A mower's cutter motor hangs in a round cup that slides up and down through the chassis floor when the cutting height is set, over 40 mm. Seal the gap, dry side above, hose jets and wet grass below.

Axis: the cup's; z counts up from the chassis floor. The floor has an 81 mm opening. Round it stands a sleeve of 90 mm bore, 7 mm high, and a flat steel ring of 83 mm bore is screwed down on top of that sleeve. The cup is slightly conical: where it passes z 1 to 2, its radius is 38.2 mm at the highest setting and 38.5 at the lowest. Its guide lets it wander by about 0.4 mm sideways.

The cup moves by hand a few times a season and doesn't rotate. Grease is allowed. We build 30,000 mowers a year, with one of these in each.

The seal has a static side and a sliding side, so I give it a solid ring and a thin lip in one moulding. EPDM stands weather and water, and silicone grease doesn't swell it.

The ring fills the 90 mm sleeve and is 8.2 mm high. The steel ring presses it down to 7, and that 1.2 mm closes the outer path without glue.

The lip is about 1.7 mm thick and slants inward and down to a free radius of 37.3 mm. The cup therefore stretches it by 0.9 mm at the highest setting and 1.2 at the lowest. With 0.4 mm of wander, about 0.5 mm of stretch remains on the slack side. A slanting lip bends to follow the cup, where a plain square ring would have to be compressed.

Because the lip points down, spray from below enters behind it and presses it onto the cup.

The part in build123d (millimetres):

```python
"""Cup seal. A ring that the flat steel ring squeezes in the chassis floor's sleeve; its lip, greased with silicone, is stretched over the motor's cup and follows the play in the cup's guide."""

import math
from build123d import *

CUP_R = 38
SLEEVE_R = 45
SLEEVE_L = 7
CUP_SEAL_L = 8.2
LIP_R = CUP_R - 0.7  # the lip's free radius


def slope(angle):
    return math.tan(math.radians(angle))


def corner(points, k):
    """The directions into and out of a corner, the angle between them, and the way outward."""
    before, at, after = (Vector(*points[i % len(points)][:2]) for i in (k - 1, k, k + 1))
    a, b = (at - before).normalized(), (after - at).normalized()
    return a, b, math.atan2(a.cross(b).Z, a.dot(b)), Vector(a.Y + b.Y, -a.X - b.X).normalized()


def grown(points, grow):
    """Corners (x, y, radius), anticlockwise, moved outward by grow."""
    moved = []
    for k, (x, y, *r) in enumerate(points):
        _, _, turn, out = corner(points, k)
        reach = grow / math.cos(turn / 2)
        moved.append((x + out.X * reach, y + out.Y * reach, max(r[0] + math.copysign(1, turn) * grow, 0.3) if any(r) else 0))
    return moved


def outline(points, z=0, grow=0):
    """A closed wire through such corners."""
    bends, edges = [], []
    for k, (x, y, r) in enumerate(grown(points, grow)):
        a, b, turn, out = corner(points, k)
        tip, run = Vector(x, y, z), r * abs(math.tan(turn / 2))
        bends.append((tip - a * run, tip - out * math.copysign(r / math.cos(turn / 2) - r, turn), tip + b * run, r))
    for k, (start, middle, end, r) in enumerate(bends):
        edges += [Edge.make_three_point_arc(start, middle, end)] if r else []
        edges.append(Edge.make_line(end, bends[(k + 1) % len(bends)][0]))
    return Wire(edges)


def turned(profile):
    """A body of revolution about z from corners (r, z, radius)."""
    return Solid.revolve(Plane.XZ * Face(outline(profile)), 360, Axis.Z)


with BuildPart() as seal:
    add(turned([(SLEEVE_R - 3, 0), (SLEEVE_R + 0.03, 0), (SLEEVE_R + 0.03 + CUP_SEAL_L * slope(0.6), CUP_SEAL_L), (SLEEVE_R - 2.8, CUP_SEAL_L), (SLEEVE_R - 3.5, SLEEVE_L - 0.1), (LIP_R, 2.2), (LIP_R, 1), (LIP_R + 1.25, 1), (SLEEVE_R - 3.2, 4.4)]))

result = seal.part
```
